Each corner of a folding drone's roof ends in a horn, with an open hole over the arm's hinge. A glossy piece shall close it. Datum: where the hinge axis meets the horn's surface; x outward along the horn, z up; mm.

1. The surface is part of a sphere of radius 120 whose highest point lies 28.7 inward, so it slopes down outward at about 14°.
2. The hole is upright, 2.0 across and 1.7 deep.
3. A screw point comes up from below to 2.0 under the datum, just short of the hole; the piece must not touch it.
4. The horn's top is about 4 in radius round the axis, and open toward the body.
5. The piece stays on for good and shows no fastener.
6. Needed: 800,000 a year.

The cap is an egg in plan, 7.5 mm long and 6.6 mm wide, with its blunt end outward. It reaches 3.6 mm outward and 3.3 mm to each side, inside the horn's 4 mm.

It is moulded in ABS in a polished cavity, which gives the gloss without a second operation. The mould parts on the 120 mm sphere, so the underside lies flush on the sloping horn. The cap stands 0.95 mm above the surface, and its upper edge is rounded by 0.6 mm.

A single upright peg, 1.9 mm across, enters the 2.0 mm hole and leaves room for cement. It ends 1.5 mm below the datum, 0.5 mm short of the screw's point. The peg is round, so the worker sets the cap's heading by eye before the cement grips.

CAD program (CadQuery, mm):

```python
"""Pivot cap. x, y = 0 is the hinge axis, with +x outward along the horn; z = 0 lies 17.9 below the brief's datum."""

import math
import cadquery as cq

PIVOT = 20.3  # the hinge axes stand this far from the drone's middle, both lengthwise and across
TOP, CROWN_R = 21.4, 120
CAP, CAP_T = [(0.3, 0, 3.3), (-1.2, 0, 2.7)], 0.95  # an egg along the horn
CAP_PEG_D, CAP_PEG_Z = 2, 16.4
PLAY = 0.1  # of the cemented peg in its hole, on the diameter
DIAGONAL = PIVOT * math.sqrt(2)


def tan(degrees):
    return math.tan(math.radians(degrees))


def outline(rounds, z, grow=0.0):
    """The wire round those two circles and their tangents at height z, grown all round."""
    (xa, _, ra), (xb, _, rb) = rounds
    c = (rb - ra) / (xa - xb)
    s = math.sqrt(1 - c * c)
    ra, rb = ra + grow, rb + grow
    return (
        cq.Workplane("XY", origin=(0, 0, z))
        .moveTo(xa + ra * c, ra * s)
        .lineTo(xb + rb * c, rb * s)
        .threePointArc((xb - rb, 0), (xb + rb * c, -rb * s))
        .lineTo(xa + ra * c, -ra * s)
        .threePointArc((xa + ra, 0), (xa + ra * c, ra * s))
        .close()
        .val()
    )


def drafted(rounds, z0, z1, draft, grow=0.0):
    """An outline drawn from z0 to z1, narrowing by the draft."""
    wires = [outline(rounds, z0, grow), outline(rounds, z1, grow - abs(z1 - z0) * tan(draft))]
    return cq.Workplane(obj=cq.Solid.makeLoft(wires, True))


def horn_crown(rise=0.0):
    """The sphere that the top follows, or one that much above it, in a horn's own axes."""
    return (
        cq.Workplane("XY")
        .sphere(CROWN_R + rise)
        .rotate((0, 0, 0), (0, 1, 0), 90)
        .translate((-DIAGONAL, 0, TOP - CROWN_R))
    )


def crown_z(r, rise=0.0):
    return TOP - CROWN_R + math.sqrt((CROWN_R + rise) ** 2 - r * r)


peg = (
    cq.Workplane("XY", origin=(0, 0, CAP_PEG_Z))
    .circle((CAP_PEG_D - PLAY) / 2)
    .extrude(crown_z(DIAGONAL, CAP_T / 2) - CAP_PEG_Z)
    .faces("<Z")
    .edges()
    .chamfer(0.3)
)

cap = (
    drafted(CAP, crown_z(DIAGONAL) - 1.5, crown_z(DIAGONAL) + 2.5, 3, 0.1)
    .intersect(horn_crown(CAP_T))
    .faces(">Z")
    .edges()
    .fillet(0.6)
    .cut(horn_crown())
    .union(peg)
)

result = cap
```
